Two small trailing wheels carry the tail of a lawn mower, and you're designing the hub inside the tyre. Measure from the wheel's mid-plane along its axle. A 10 mm steel axle carries two sealed bearings, 10 × 19 × 5, with their outer faces at +17 and −17. A push-on retainer 16 mm across sits against the + bearing, and a circlip against the − one. The axle bends into a leg on the − side, whose near face is 28 mm out. A soft tyre, 80 mm outside and 38 wide, gets moulded onto your part and needs at least 5 mm of depth at the crown. Worst loads are 120 N down when the tail drops off a kerb, and 60 N sideways at the tread. It runs in wet grass and grit. 80,000 a year.

A side load of 60 N at 40 mm radius tips the hub with 2.4 N m. Over the 29 mm between bearing centres that is 83 N on each seat. With half of the 120 N added it makes about 1.5 MPa on 19 × 5 mm. Plastic carries this easily, so the hub is injection moulded in PP-GF30, which doesn't rust or swell in wet grass.

It is a 66 mm rim and a bearing tube joined by a 3 mm web at the + side, with three ribs between them. Walls stay near 3 mm, where a solid hub would sink. The − side is open, so the core draws straight out. The web has three 7 mm holes.

The seats are 18.94 mm for a light press on the 19 mm bearings, each against a shoulder. On the + side the bore opens outward, and the retainer sits inside the hub's width. At 38 mm wide the hub clears the axle's leg by 9 mm.

The part in CadQuery (millimetres):

```python
"""Caster hub. The closed side, at +z, looks away from the axle's leg."""

import math
import cadquery as cq

CASTER_WIDTH = 38
CASTER_HUB_R = 33
CASTER_BEARING = (10, 19, 5)
CASTER_SEAT = 17


def slope(degrees):
    return math.tan(math.radians(degrees))


def rib(start, end, root, tip, thick):
    """A drafted rib along x, thick at its tip."""
    length, grow = end - start, abs(root - tip) * slope(0.6)
    return (
        cq.Workplane("XY", origin=((start + end) / 2, 0, tip))
        .rect(length, thick)
        .workplane(offset=root - tip)
        .rect(length + 2 * grow, thick + 2 * grow)
        .loft(ruled=True)
    )


def turned(profile):
    """A solid of revolution about z from corners (r, z)."""
    return cq.Workplane("XZ").polyline(profile).close().revolve(360, (0, 0, 0), (0, 1, 0))


half, r, (_, seat_d, seat_width) = CASTER_WIDTH / 2, CASTER_HUB_R, CASTER_BEARING
lean, bore, step = CASTER_WIDTH * slope(0.6), seat_d / 2 - 0.03, CASTER_SEAT - seat_width

hub = turned([
    (r, -half), (r - lean, half), (bore + 1.5, half), (bore + 0.4, CASTER_SEAT + 0.6),
    (bore, CASTER_SEAT), (bore, step), (bore - 0.8, step), (bore - 1.1, -step),
    (bore, -step), (bore, -CASTER_SEAT + 0.5), (bore + 0.4, -CASTER_SEAT),
    (bore + 2.6, -CASTER_SEAT), (bore + 3, half - 3), (r - 3.2, half - 3), (r - 2.6, -half),
])

spoke = rib(bore + 2, r - 2, half - 2, -half + 8, 1.6)
for angle in (60, 180, 300):
    hub = hub.union(spoke.rotate((0, 0, 0), (0, 0, 1), angle))

holes = (
    cq.Workplane("XY", origin=(0, 0, half - 3))
    .polarArray(21, 0, 360, 3)
    .circle(3.5)
    .extrude(3)
)

result = hub.cut(holes)
```
